A steering gearmotor, 32 mm across, stands shaft down inside an aluminium channel on an outdoor rover, and this part fixes it to the channel's 1.5 mm web. With the steering axis and the web's inner face as datum, the channel is 35.1 mm wide inside with 1.5 mm bends, and four #6 screws at 13.47 mm each way go down through the web into posts. The motor has a 16 mm pilot, four M3 threads 6 mm deep on a 26 mm circle, and a 20 mm shaft that must end 12 to 14 mm below the web's underside; stall torque is 1.4 N m, the motor must shift slightly to line up with the shaft below, and 80 are needed a year.

The motor's screws have to enter from the web's side, where there is no room for heads. They are countersunk M3, sunk flush and shut in by the web. That calls for a milled 6061 plate rather than sheet.

At 5 mm thick, the plate leaves 3.3 mm under each countersink. M3 x 10 screws then reach 5 mm into threads 6 mm deep. The shaft ends 20 - 5 - 1.5 = 13.5 mm below the web, inside its band.

The plate is 34.6 mm square, which leaves 0.25 mm on each side in the channel. The 1.5 mm chamfer on its lower edge clears the 1.5 mm bends: with the gap, one of 1 mm would free only 1.25 mm, and the plate would ride on them, 0.02 mm off the web. The chamfer nicks the outer rim of each countersink 0.3 mm deep, which leaves 1.4 mm of its 1.7 mm cone whole all round. A 16.1 mm bore centres the motor by its pilot. The four corner holes are 3.7 mm for 3.5 mm screws, so plate and motor can find the shaft's line before they are tightened.

Torque is no difficulty: 1.4 / (4 x 0.013) = 27 N on each motor screw.

CAD program (FreeCAD, mm):

```python
"""Motor plate."""

import math

import FreeCAD as App
import Part
from FreeCAD import Vector

CELL = 38.1
HALF = CELL / 2
SMALL_HOLE = 3.7  # passes a #6 screw
OUTER = HALF * math.sqrt(0.5)
M3_HOLE = 3.4
BLOCK = 34.6
BLOCK_R = 3.8
BLOCK_CHAMFER = 1.5  # the bends' inside radius
STEER_HOLES = 26
MOTOR_PLATE_T = 5
Z = Vector(0, 0, 1)


def square(half):
    return [(x, y) for x in (-half, half) for y in (-half, half)]


def drill(piece, spots, d, depth, way=Z):
    """Holes in the piece, from each spot along a way."""
    return piece.cut([Part.makeCylinder(d / 2, depth, Vector(*spot), way) for spot in spots])


def square_block(thickness, holes):
    """Fits inside a channel; the chamfer on z = 0 clears the bends."""
    piece = Part.makeBox(BLOCK, BLOCK, thickness, Vector(-BLOCK / 2, -BLOCK / 2, 0))
    corners = [e for e in piece.Edges if abs(e.CenterOfMass.z - thickness / 2) < 1e-4]
    piece = piece.makeFillet(BLOCK_R, corners)
    bottom = [e for e in piece.Edges if abs(e.CenterOfMass.z) < 1e-4]
    piece = piece.makeChamfer(BLOCK_CHAMFER, bottom)
    return drill(piece, [(x, y, 0) for x, y in square(OUTER)], holes, thickness)


STEER_SCREWS = [(STEER_HOLES / 2 * x, STEER_HOLES / 2 * y) for x, y in ((1, 0), (0, 1), (-1, 0), (0, -1))]
SINK_D = 6.8  # ISO 10642 M3
STEER_PILOT = 16


def countersink(piece, spots):
    piece = drill(piece, [(x, y, 0) for x, y in spots], M3_HOLE, MOTOR_PLATE_T)
    sink_depth = (SINK_D - M3_HOLE) / 2  # 90 degree countersink
    return piece.cut([Part.makeCone(SINK_D / 2, M3_HOLE / 2, sink_depth, Vector(x, y, 0)) for x, y in spots])


piece = square_block(MOTOR_PLATE_T, SMALL_HOLE)
piece = drill(piece, [(0, 0, 0)], STEER_PILOT + 0.1, MOTOR_PLATE_T)
piece = countersink(piece, STEER_SCREWS)

result = piece
Part.show(result)
```
